A microwave oven's door carries a metal rim that enters the chamber's mouth. The rim blocks 2,450 MHz only if a conducting wall faces it closely all along. At the top of the mouth that wall is missing, because the roof lies higher. Design it.

Sizes are from the front frame's rear face (back) and the mouth's upper edge (up).

- Rim: 3.5 to 25.5 back, its top 6 below the mouth's edge. The gap should stay 6.
- Roof's inside face: 12.2 up. A 3 mm vent hole goes through the roof 14.25 back, midway between the walls.
- Chamber walls: 495 apart.
- A clamp for the ceiling pane starts 32.5 back and must go up and down freely.
- No slit may open toward the chamber: microwaves, steam and grease would get in.
- Air at 220 °C, washed with kitchen cleaners.
- 2,000 a year.

Left alone, the rim would face the roof across 6 + 12.2 = 18.2 mm instead of 6. A folded channel brings the wall down to the mouth's edge.

It is 495 long, from wall to wall, in 1.2 mm stainless 304, laser cut, folded and passivated. The web is 28.5 wide. The bends have an outside radius of 2.4, so the web is flat from 2.4 to 26.1 back, and the rim's 3.5 to 25.5 lies wholly opposite flat metal. Behind the channel 4 mm stays free for the pane's clamp.

The front flange stands 10 high against the frame. The rear one stands 12.2 and meets the roof. Seam welds along frame, roof and both walls leave no slit, which is why the part has plain edges and no holes or screws. They also close the channel into a hollow, which breathes through the roof's 3 mm hole, away from the chamber. Without that hole, hot gas would blow through the last weld, and air sealed in at 20 °C would press with about 0.7 bar at 220 °C.

The part in OpenSCAD (millimetres):

```openscad
// Lintel.

$fn = 96;

LINER = 1.2;
CAVITY_W = 495;
CAVITY_H = 258;
CAVITY_Z = 266;
WALL = CAVITY_W / 2;
HEARTH_Z = CAVITY_Z - CAVITY_H / 2;
GLASS_T = 4;
GLASS_SEAL_T = 6;
STRIP_T = 2;
GLASS_SQUEEZE = 1;
LINTEL_Z = HEARTH_Z + CAVITY_H;
LINTEL_L = 28.5;
GLASS_Z = LINTEL_Z + LINER + STRIP_T;
ROOF_Z = GLASS_Z + GLASS_T + GLASS_SEAL_T - GLASS_SQUEEZE;
start = -WALL;
end = WALL;
t = LINER;

// Points of a quarter arc around c, from angle a to angle b
function arc(c, r, a, b, n = $fn / 4) =
    [for (i = [0 : n]) let (w = a + (b - a) * i / n) c + r * [cos(w), sin(w)]];

module profile() {
    front = [2 * t, 2 * t];
    back = [LINTEL_L - 2 * t, 2 * t];

    polygon(concat(
        [[0, 10]],
        arc(front, 2 * t, 180, 270),
        arc(back, 2 * t, 270, 360),
        [
            [LINTEL_L, ROOF_Z - LINTEL_Z],
            [LINTEL_L - t, ROOF_Z - LINTEL_Z]
        ],
        arc(back, t, 360, 270),
        arc(front, t, 270, 180),
        [[t, 10]]
    ));
}

module sheet() {
    translate([start, 0, 0])
        rotate([90, 0, 90])
            linear_extrude(height = end - start)
                profile();
}

sheet();
```
